The right-hand skin of a bench incubator encloses the case from y 0 to 650 and z 30 to 905, outer face at x 310 (mm from centreline, front and bench); it is touched and wiped with ethanol, and must be earthed through its screws, as the case holds 230 V parts; 2,000 a year. Behind its front edge a frame has M5 hinge nuts at y 16, z 119.5, 156.5, 807.5 and 844.5, for a door hung here, and an M4 thread at z 488; the top panel's 26 mm flanges run inside the top edge, threaded M4 at y 16 and 325, z 890, and across the back. M4 screws at x 296 hold the earthed, galvanised base at z 80, the rear cover at z 460 and a wall spacer at z 826 and 848, a 24 mm plug sits at y 55, z 54, and a 454 x 75 service cover lies flush in the bottom edge, centred at y 325.

A flat skin with one fold is enough here, because the frame already backs the front edge and the top panel's flange backs the upper one. I use 1 mm DC01, punched, folded and powder coated against ethanol and wear. The coat is masked off the threads and off a 12 mm patch round the z 80 hole, on the inner face of the fold: there the screw presses bare steel onto the base, which earths the skin.

The fold is a 26 mm return along the rear edge. It gives the rear cover and the spacer something to screw to. Their threads are in drawn collars, 2.1 mm long or three turns of M4; the bare sheet would hold less than one and a half. The return's top 28 mm is cut away, since the top panel's rear flange comes down there.

The hinge holes are 5.5 mm, clear of the M5 screws. If the door hangs here, the screws clamp the skin between hinge and nuts, and the door's pull goes into the frame.

The notch in the bottom edge is 456 mm long and 76 mm high, which leaves 1 mm round the service cover.

The model, in build123d:

```python
"""Right side. The origin is the middle of the outer face (the brief's y 325, z 467.5); x runs to the front, y up, z into the case."""

from build123d import *

FRONT = Rot(90, 0, 0)
RIGHT, BACK, LEFT = (Rot(0, 0, turn) * FRONT for turn in (90, 180, -90))
UNDER = (Align.CENTER, Align.CENTER, Align.MAX)
PAIR = (-1, 1)
CUT = Mode.SUBTRACT
T = 1
T_FRAME = 1.5
COLLAR = 1.1
WIDTH = 620
DEPTH = 650
HEIGHT = 905
SKIRT = 30
SIDE = WIDTH / 2
MID_Y = DEPTH / 2
RETURN = 26
SIDE_SCREW_Y = 16
COVER_L = 454
COVER_H = 75
SEAM = 1
PLUG_Y, PLUG_Z, PLUG_D = 55, 54, 24
SPACER_X, SPACER_Z = 296, 837
PANEL_Z = 70
ROCKER_Y = 400
HINGE_Z = (138, 826)
HINGE_PITCH = 37
LEAF_T = 2.5


def behind(spots, y):
    return [Pos(x, y, z) * BACK for x, z in spots]


def beside(side, spots, out=0):
    return [Pos(side * (SIDE + out), y, z) * (RIGHT if side > 0 else LEFT) for y, z in spots]


SIDE_AT = {s: Pos(s * SIDE, MID_Y, (SKIRT + HEIGHT) / 2) * (LEFT if s > 0 else RIGHT) for s in PAIR}
HINGE_HOLES = [z + s * HINGE_PITCH / 2 for z in HINGE_Z for s in PAIR]
CASE_HINGE = {s: beside(s, [(SIDE_SCREW_Y, z) for z in HINGE_HOLES], LEAF_T * (s < 0)) for s in PAIR}
TOP_SCREWS = [p for s in PAIR for p in beside(s, [(y, HEIGHT - 15) for y in (SIDE_SCREW_Y, MID_Y)])]
WAIST_SCREWS = [p for s in PAIR for p in beside(s, [(SIDE_SCREW_Y, 488)])]
SPACER_SCREWS = behind([(s * SPACER_X, SPACER_Z + k * 11) for s in PAIR for k in PAIR], DEPTH + T + T_FRAME)
REAR_SCREWS = behind([(s * SPACER_X, 460) for s in PAIR], DEPTH + T)
REAR_LOW = behind([(s * SPACER_X, 80) for s in PAIR], DEPTH + T)
PLUGS = [p for s in PAIR for p in beside(s, [(PLUG_Y, PLUG_Z)])]
ROCKER_AT = beside(-1, [(ROCKER_Y, PANEL_Z)], -T)[0]


def folded(path, t, y0, y1, r=None):
    """A bent strip from y0 to y1. Its metal lies left of the (x, z) path; r is the inside radius."""
    r, points = r or t, [Vector(p) for p in path]
    ways = [(b - a).normalized() for a, b in zip(points, points[1:])]
    lefts = [Vector(-w.Y, w.X) for w in ways]
    others = [p + (a + b) * t / (1 + a.dot(b)) for p, a, b in zip(points, lefts[:1] + lefts, lefts + lefts[-1:])]
    turns = [a.cross(b).Z > 0 for a, b in zip(ways, ways[1:])]
    with BuildPart() as strip:
        with BuildSketch(Plane.XZ.offset(-y1)) as section:
            Polygon(*others[::-1], *points, align=None)
            for corner, other, left in zip(points[1:], others[1:], turns):
                fillet(section.vertices().sort_by_distance(corner)[0], r + t * left)
                fillet(section.vertices().sort_by_distance(other)[0], r + t * (not left))
        extrude(amount=y1 - y0)
    return strip.part


def tray(w, h, t, left=0, right=0, bottom=0, top=0, lip=0):
    """A sheet of w x h outside, with flanges of these heights; lip turns the left and right ones in."""
    def path(size, a, b, lip):
        return ([(lip - size / 2, a)] * bool(lip) + [(-size / 2, a)] * bool(a) + [(-size / 2, 0), (size / 2, 0)]
                + [(size / 2, b)] * bool(b) + [(size / 2 - lip, b)] * bool(lip))
    with BuildPart() as sheet:
        add(folded(path(w, left, right, lip), t, 2 * t * bool(bottom) - h / 2, h / 2 - 2 * t * bool(top)))
        if bottom or top:
            add(folded(path(h, bottom, top, 0), t, 2 * t * bool(right) - w / 2, w / 2 - 2 * t * bool(left)), rotation=(0, 0, 90))
    return sheet.part


def on(at, places):
    """Places of the product, as the piece that stands at `at` has them."""
    return Locations(*[at.inverse() * p for p in places])


def holes(at, places, d, reach=6):
    with on(at, places):
        Cylinder(d / 2, 2 * reach, mode=CUT)


def windows(at, places, w, h, reach=6):
    with on(at, places):
        Box(w, h, 2 * reach, mode=CUT)


def collars(at, places, depth, t, m=4):
    """Tapped collars in a sheet that lies `depth` under the screws' heads."""
    with on(at, [p * Pos(0, 0, -depth) for p in places]):
        Cylinder((m + t) / 2, t + COLLAR, align=UNDER)
        Cylinder(m / 2, t + COLLAR, align=UNDER, mode=CUT)


s = 1

at = SIDE_AT[s]
with BuildPart() as panel:
    add(tray(DEPTH, HEIGHT - SKIRT, T, RETURN * (s > 0), RETURN * (s < 0)))
    windows(at, behind([(s * SIDE, HEIGHT)], DEPTH), 4 * RETURN, 2 * RETURN + 4, 2 * T)
    holes(at, CASE_HINGE[s], 5.5)
    holes(at, TOP_SCREWS + WAIST_SCREWS + REAR_LOW, 4.5)
    holes(at, PLUGS, PLUG_D)
    windows(at, [ROCKER_AT], 24, 18)
    collars(at, [p for p in SPACER_SCREWS if p.position.X * s > 0], T_FRAME + T, T)
    collars(at, [p for p in REAR_SCREWS if p.position.X * s > 0], T, T)
    windows(at, beside(1, [(MID_Y, SKIRT)]), COVER_L + 2 * SEAM, 2 * (COVER_H + SEAM))

result = panel.part
```
